Below the oven's door, a cover closes the front of the base and presents the filter gauge and flow meters. Measure x from the middle, y back from the door's face and z from the floor.

Its rear edge meets the 880 mm wide cabinet at y 98. Its foot rests on the plinth, top at z 142.5, front at y 15. The door swings above it, with its lower edge at z 620, and a conduit hangs outside x −446.

A lip, 323.0 × 203.0 mm outside with 3 mm corners, is let into the face round x 0, z 443. Behind it a tray with the instruments, about 2 kg, bears on the face at x ±178, z 358 and 528.

Two tapped straps, 26.8 wide and 6.35 thick, sit inside the rear side edges from z 170 to 550; screws reach them through the frame from behind. The cover must be earthed. Sixty a year.

The operator faces this cover, so no screw goes through its front: the frame's screws pull on the straps from behind. That makes it a pan, open to the rear, 880 mm wide, 465.5 mm high and 83 mm deep. Its face is flush with the plinth, and its top at z 608 stays 12 mm below the door. A 42 mm bevel runs along the upper edge.

It is 1.52 mm DC01 steel, laser cut and folded. The returns on all four sides stiffen the thin face, and the deep side returns give the straps something to be welded to. The corners are welded and ground before powder coating, with the earth points masked. At 60 a year, that avoids a press tool.

The window is cut 323.2 × 203.2 mm. This leaves 0.1 mm round the lip, close enough to weld it in and grind it flush. The tray's fixings go on the back of the face, so it has no other holes.

The part in CadQuery (millimetres):

```python
"""Front cover."""

import math
import cadquery as cq

T = 1.52
SEAM = 0.2  # between two flanges at a welded corner
TUBE = 50.8
WIDTH = 880
SIDE_X = WIDTH / 2
FACE_Y, PLINTH_Y, BEVEL = 98, 15, 42
CASTOR_H = 79
PAD_T = 12.7
BASE_Z = CASTOR_H + PAD_T
BASE_TOP = BASE_Z + TUBE
COVER_TOP = 608
WINDOW_W = 320
WINDOW_H = 200
WINDOW_Z = 443

CORNER = 2 * T  # outside bend radius
KNEE = COVER_TOP - BEVEL


def along_x(points, start, end):
    """Extrudes a polygon in y and z."""
    return cq.Workplane("YZ", origin=(start, 0, 0)).polyline(points).close().extrude(end - start)


def upright(x, y, bottom, top):
    """A block from y to the rear, from -x to x."""
    return (
        cq.Workplane("XY", origin=(0, 0, bottom))
        .center(0, (y + FACE_Y) / 2)
        .rect(2 * x, FACE_Y - y)
        .extrude(top - bottom)
    )


# Top, bevel, front and bottom, bent from one sheet
flange_x = SIDE_X - T - SEAM
shift = T * math.tan(math.pi / 8)  # of the inside corners at the bevel
outside = [
    (FACE_Y, COVER_TOP),
    (PLINTH_Y + BEVEL, COVER_TOP),
    (PLINTH_Y, KNEE),
    (PLINTH_Y, BASE_TOP),
    (FACE_Y, BASE_TOP),
]
inside = [
    (FACE_Y, COVER_TOP - T),
    (PLINTH_Y + BEVEL + shift, COVER_TOP - T),
    (PLINTH_Y + T, KNEE - shift),
    (PLINTH_Y + T, BASE_TOP + T),
    (FACE_Y, BASE_TOP + T),
]
cover = (
    along_x(outside, -flange_x, flange_x)
    .edges("|X and (not >Y)")
    .fillet(CORNER)
    .cut(along_x(inside, -flange_x, flange_x).edges("|X and (not >Y)").fillet(T))
)

# The top and bottom flanges run on past the ends of the front
relief = [
    (PLINTH_Y, BASE_TOP),
    (PLINTH_Y + CORNER, BASE_TOP),
    (PLINTH_Y + CORNER, KNEE - CORNER),
    (PLINTH_Y + 2 * CORNER, KNEE),
    (PLINTH_Y + CORNER, KNEE + CORNER),
    (PLINTH_Y, KNEE),
]
for x in (-SIDE_X, SIDE_X - CORNER):
    cover = cover.cut(along_x(relief, x, x + CORNER))

# Front bent round to the sides
wrap_bottom, wrap_top = BASE_TOP + 2 * T, KNEE - 2
wrap = (
    upright(SIDE_X, PLINTH_Y, wrap_bottom, wrap_top)
    .edges("|Z and <Y")
    .fillet(CORNER)
    .cut(
        upright(SIDE_X - T, PLINTH_Y + T, wrap_bottom, wrap_top)
        .edges("|Z and <Y")
        .fillet(CORNER - T)
    )
)
cover = cover.union(wrap)

# Sides
side = [
    (FACE_Y, COVER_TOP),
    (PLINTH_Y + BEVEL, COVER_TOP),
    (PLINTH_Y + CORNER, KNEE + CORNER),
    (PLINTH_Y + CORNER, BASE_TOP),
    (FACE_Y, BASE_TOP),
]
for x in (-SIDE_X, SIDE_X - T):
    cover = cover.union(along_x(side, x, x + T))

# Window
window = (
    cq.Workplane("XZ", origin=(0, PLINTH_Y, WINDOW_Z))
    .rect(WINDOW_W + 2 * T + SEAM, WINDOW_H + 2 * T + SEAM)
    .extrude(-T)
    .edges("|Y")
    .fillet(2 * T + SEAM / 2)
)
cover = cover.cut(window)

result = cover
```
